Inside a low lift, a 20 mm square stepper motor lies flat and drives a 4 mm lead screw; this part holds the motor. The screw's axis is 13 mm above the floor plate. The motor has a pilot of 15 mm diameter, 1.5 mm long, and four M2 threads 2.5 mm deep, 16 mm apart each way. The floor is 4 mm thick and has two countersunk M3 holes 8 mm apart, across the screw's axis. A sliding wedge passes on both sides, 13.5 mm from the axis, and the lift's ceiling comes down to 26.5 mm above the floor. The screw pulls or pushes with about 20 N, and a plastic nut on it must find a flat stop here at the end of its stroke. Make 300 a year.

A plain block does all of this: 8 mm thick, 22 mm wide and 23.5 mm high, milled from 6061 and anodised. It backs the whole motor face, clears the wedge by 2.5 mm on each side and the ceiling by 3 mm.

The thickness comes from the foot. A push of 20 N, 13 mm up, tips the block about an edge 4 mm from the screws, so they share 20 × 13 / 4 = 65 N. Two M3 threads, 5 mm deep, carry that easily.

A recess of 15.2 mm diameter and 1.7 mm depth centres the motor's pilot. From there only a 6 mm hole continues, enough for the lead screw, so the far face stays flat between the motor screws' heads, as the nut's stop. M2 x 10 screws pass through the 8 mm and enter the motor by 2 mm, short of the bottom of its threads.

The part in CadQuery (millimetres):

```python
"""Motor bracket."""

import cadquery as cq

PITCH = {2: 0.4, 2.5: 0.45, 3: 0.5, 4: 0.7, 5: 0.8, 6: 1}
CLEAR = {2: 2.4, 2.5: 2.9, 3: 3.4, 4: 4.5, 6: 6.6}

SOLE_T = 4
UPRIGHT_T = 8
AXIS_Z = 17
LEAD_SCREW_ROOM = 6
STEPPER_PILOT = (15, 1.5)
STEPPER_HOLES = 8
BRACKET_W = 22
BRACKET_H = 23.5
BRACKET_FEET = [(0, -4), (0, 4)]

bracket = cq.Workplane("XY").box(UPRIGHT_T, BRACKET_W, BRACKET_H, centered=(True, True, False))

# motor pilot and motor screws
motor_face = cq.Workplane("YZ", origin=(UPRIGHT_T / 2, 0, AXIS_Z - SOLE_T))
bracket = (
    bracket.copyWorkplane(motor_face)
    .cboreHole(LEAD_SCREW_ROOM, STEPPER_PILOT[0] + 0.2, STEPPER_PILOT[1] + 0.2)
    .copyWorkplane(motor_face)
    .rarray(2 * STEPPER_HOLES, 2 * STEPPER_HOLES, 2, 2)
    .hole(CLEAR[2])
)

# foot: a blind thread is drilled two pitches deeper
bracket = (
    bracket.faces("<Z").workplane(origin=(0, 0, 0))
    .pushPoints(BRACKET_FEET)
    .hole(3, 5)
    .faces("<Z").workplane(origin=(0, 0, 0))
    .pushPoints(BRACKET_FEET)
    .hole(3 - PITCH[3], 5 + 2 * PITCH[3])
)

result = bracket
```
